- Backs up a grape stalk while a moving clamp presses on it.
- Datum: the clamp's pivot, on the tool plate's top face, x out along the jaws.
- M5 threads in the plate at (29, −16) and (62, −13).
- It holds a rubber pad 5 mm thick and 44 long, centred at x = 46, with its face at y = 0. The pad is 5 mm deep, and its back widens by 1 mm at each end.
- A flat cutter lies on this part and on a spacer 5.8 mm long at the pivot, held by the same screws.
- The clamp's round hub reaches to x = 13. The plate's finger ends at x = 74.
- The clamp presses with up to 630 N at x = 38.
- Grape juice, daily washing.
- Two a year.

The height is the critical size. The cutter rests on this jaw and on the 5.8 mm spacer, and would tilt if they differed. So I laser-cut the jaw from thicker stainless sheet and grind both faces to 5.8 mm.

In plan it runs from x = 17, clear of the hub, to 74. It is 25 mm wide at the root and tapers toward the tip, whose inner corner is cut away to slip between stalks. The plate supports it all along, so 630 N goes through the screws and hardly bends it.

The edge stands at y = −2, so only rubber touches the stalk. A dovetailed recess with the pad's own outline is cut 3 mm into it. It keeps the rubber from peeling off even if the glue lets go.

Two 5.5 mm holes pass the M5 screws. 304 needs no coating near food.

The part in CadQuery (millimetres):

```python
"""Fixed jaw."""

import cadquery as cq

CLEAR = {2.5: 2.9, 3: 3.4, 4: 4.5, 5: 5.5, 6: 6.6, 8: 9, 10: 11}  # clearance holes of metric screws
TOOL_PIVOT = 166
JAW_L = 74
JAW_SPACER = 5.8
PAD_X = 46
PAD_L = 44
PAD_W = 5
PAD_PROUD = 2
JAW_SCREWS = [(195, -16), (228, -13)]

JAW_FROM = TOOL_PIVOT + 20
JAW_TO = TOOL_PIVOT + JAW_L
FINGER = [(JAW_FROM, -27), (JAW_TO, -20), (JAW_TO, -6), (JAW_TO - 3, -PAD_PROUD), (JAW_FROM, -PAD_PROUD)]


def jaw_pad(z0, z1):
    """Its face lies on XZ, and its back is a dovetail."""
    corners = [(s * (PAD_L / 2 - 0.5 + flare), y) for s, flare, y in ((-1, 0, 0.5), (1, 0, 0.5), (1, 1, PAD_W - 0.5), (-1, 1, PAD_W - 0.5))]
    return cq.Workplane("XY", origin=(0, 0, z0)).polyline(corners).close().offset2D(0.5, "arc").extrude(z1 - z0)


def make_fixed_jaw():
    """Ground to the spacer's length, so that the cutter lies flat on both. The clamp's pivot is at x = 166 here (TOOL_PIVOT), not at 0."""
    fixed_pad = jaw_pad(0, JAW_SPACER).rotate((0, 0, 0), (0, 0, 1), 180).translate((TOOL_PIVOT + PAD_X, 0, 0))
    return (
        cq.Workplane("XY")
        .polyline([(JAW_FROM - 3, FINGER[0][1]), *FINGER[1:4], (JAW_FROM - 3, -PAD_PROUD)])
        .close()
        .extrude(JAW_SPACER)
        .cut(fixed_pad)
        .pushPoints(JAW_SCREWS)
        .circle(CLEAR[5] / 2)
        .cutThruAll()
    )


result = make_fixed_jaw()
```
